Wanted: the small gear on the motor that turns a robot's shoulder or neck. Heights are along the motor's axis, from the front of the joint's housing. The motor's shaft is 8 mm across, with a flat that leaves 7 mm, and reaches to 16 mm; the flat begins at 1 mm. The brass wheel that it drives has 54 teeth of module 1.25 and 20 degrees, lies between 10 and 16 mm, and turns at a third of the motor's speed, on an axis 45 mm away. On that same axis a stop plate 64 mm across turns between 4 and 7 mm. The wheel's peak torque is 10 N m, in both directions. 300 pieces a year.

A third of the speed asks for 18 teeth, and 1.25 x (54 + 18) / 2 gives the 45 mm between the axes. The tooth force is 10 / 0.03375 = 296 N. Over 6 mm of contact that bends a tooth with about 296 / (6 x 1.25 x 0.31) = 127 MPa, which C45 steel bears well. Steel also suits the gear whose teeth work three times as often.

The teeth run from 9.5 to 16.5 mm, half a millimetre past the wheel on each side, and are 0.12 mm thinner than nominal for backlash. Below them is a plain hub of 16 mm. Teeth down there would pass the stop plate by only 0.5 mm; the hub leaves 5. It is also smaller than the 19.4 mm root, so the hob runs out freely.

The bore is broached to the shaft's flat, with 0.02 mm of play all round. An M3 set screw in the hub, 6.2 mm up, presses on the flat.

The part in CadQuery (millimetres):

```python
"""Pinion."""

import math
import cadquery as cq

SHAFT_PLAY = 0.01
MODULE = 1.25
PINION_TEETH = 18
BACKLASH = 0.12
PINION_HUB = 16
PINION_Z = (3, 9.5, 16.5)
PINION_SCREW_Z = 6.2
SERVO_SHAFT = 8  # shaft diameter
SERVO_FLAT = 7  # shaft thickness at the flat


def teeth(count):
    """An involute spur gear's outline, 20 degrees, with a tooth on +x."""
    pitch = MODULE * count / 2
    base, tip, root = pitch * math.cos(math.radians(20)), pitch + MODULE, pitch - 1.25 * MODULE
    involute = lambda r: math.tan(a := math.acos(min(base / r, 1))) - a
    half = lambda r: math.pi / 2 / count - BACKLASH / 2 / pitch + involute(pitch) - involute(r)
    at = lambda r, a: (r * math.cos(a), r * math.sin(a))
    start, step = max(root, base), 2 * math.pi / count
    middle = (start + tip) / 2
    outline = cq.Workplane("XY").moveTo(*at(root, -half(root)))
    for k in range(count):
        a = k * step
        if start > root:
            outline = outline.lineTo(*at(start, a - half(start)))
        outline = (
            outline.threePointArc(at(middle, a - half(middle)), at(tip, a - half(tip)))
            .threePointArc(at(tip, a), at(tip, a + half(tip)))
            .threePointArc(at(middle, a + half(middle)), at(start, a + half(start)))
        )
        if start > root:
            outline = outline.lineTo(*at(root, a + half(root)))
        outline = outline.threePointArc(at(root, a + step / 2), at(root, a + step - half(root)))
    return outline.close()


def pinion_bore():
    """Fits the servo's shaft and its flat."""
    radius = SERVO_SHAFT / 2 + 2 * SHAFT_PLAY
    flat = SERVO_FLAT - SERVO_SHAFT / 2 + 2 * SHAFT_PLAY
    y = math.sqrt(radius**2 - flat**2)
    return (
        cq.Workplane("XY")
        .moveTo(flat, -y)
        .lineTo(flat, y)
        .threePointArc((-radius, 0), (flat, -y))
        .close()
    )


low, face, top = PINION_Z
hub = cq.Workplane("XY", origin=(0, 0, low)).circle(PINION_HUB / 2).extrude(face - low)
screw = cq.Workplane("YZ", origin=(0, 0, PINION_SCREW_Z)).circle(3 / 2).extrude(PINION_HUB)
pinion = (
    teeth(PINION_TEETH)
    .extrude(top - face)
    .translate((0, 0, face))
    .union(hub)
    .cut(pinion_bore().extrude(top))
    .cut(screw)
)

result = pinion
```
